- Holds the bearings of a pinion shaft in a robot's wrist, and lets the fitter take the play out of its mesh with a ring gear.
- Datum: wrist centre; x runs forward along the shaft.
- Housing: aluminium, bore 26 mm, with a shim at x 21 to stand on.
- Bearings: two 6900 (10 x 22 x 6), at x 21 to 27 and 40 to 46, with a 13 mm wide spacer between their inner rings.
- Gears: module 0.8, 17 and 103 teeth, 48 mm between centres. The ring gear's centre lies level with the shaft, to one side.
- Two M5 set screws come from above at x 33.5, 4.5 mm either side of the shaft.
- Load: 775 N on the teeth at x 54, at peak.
- The setting must hold under reversing load, and be repeatable after wear.

The play is closed by making the sleeve eccentric: the bearing seats lie 0.4 below the middle of the outside. When the sleeve rocks by 10°, the shaft moves 0.4 × sin 10° = 0.07 toward the ring gear, which takes about 0.05 of play out of the teeth.

The two set screws bear on a flat, one each side of the middle. Loosening one and tightening the other rocks the sleeve; tightening both locks it. The flat is 9 long and 2 deep and lies between the bearings, where the bore is only 19, so at least 1.9 of wall stays under it.

I turn it from C45, 25 long and 25.98 outside. Its thinnest wall, beside a bearing, is 13 − 11 − 0.4 = 1.6. The overhung gear puts 775 × 30 / 19 = 1.2 kN on the front bearing, and steel keeps that thin seat round. The seats are 0.006 under size, to grip the outer rings.

The model, in CadQuery:

```python
"""Bearing sleeve. x counts from the wrist centre; y and z count from the middle of the outside, which lies 48 to the side of the wrist centre and 0.4 above it. z points up."""

import cadquery as cq

LEAD_IN = 0.8
EDGE_BREAK = 0.3
SEAT_PLAY = 0.02
PRESS = 0.012

GEAR_FLOOR_X = 46
SLEEVE_X = 21
SLEEVE_D = 26
ECCENTRIC = 0.4
SLEEVE_FLAT = 11
SLEEVE_SCREWS_X = 33.5
B6900 = (10, 22, 6)

SLEEVE_LENGTH = GEAR_FLOOR_X - SLEEVE_X
SHAFT_SEAT_D = B6900[1] - PRESS / 2

rear = cq.Workplane("YZ", origin=(SLEEVE_X, 0, -ECCENTRIC))
front = cq.Workplane("YZ", origin=(GEAR_FLOOR_X, 0, -ECCENTRIC))

# Outside
sleeve = (
    cq.Workplane("YZ", origin=(SLEEVE_X, 0, 0))
    .circle((SLEEVE_D - SEAT_PLAY) / 2)
    .extrude(SLEEVE_LENGTH)
    .faces("<X or >X")
    .edges()
    .chamfer(EDGE_BREAK)
)

# Shaft hole, front seat and rear seat
sleeve = (
    sleeve.copyWorkplane(rear)
    .circle(19 / 2)
    .cutBlind(SLEEVE_LENGTH)
    .copyWorkplane(front)
    .circle(SHAFT_SEAT_D / 2)
    .cutBlind(-B6900[2])
    .copyWorkplane(rear)
    .circle(SHAFT_SEAT_D / 2)
    .cutBlind(B6900[2])
)

# Lead-ins of the bearing seats
sleeve = (
    sleeve.faces("<X or >X")
    .edges(cq.selectors.RadiusNthSelector(0))
    .chamfer(LEAD_IN)
)

# Flat
flat = cq.Workplane("XY", origin=(SLEEVE_SCREWS_X, 0, SLEEVE_FLAT)).box(
    9, 26, SLEEVE_D / 2 - SLEEVE_FLAT, centered=(True, True, False)
)

result = sleeve.cut(flat)
```
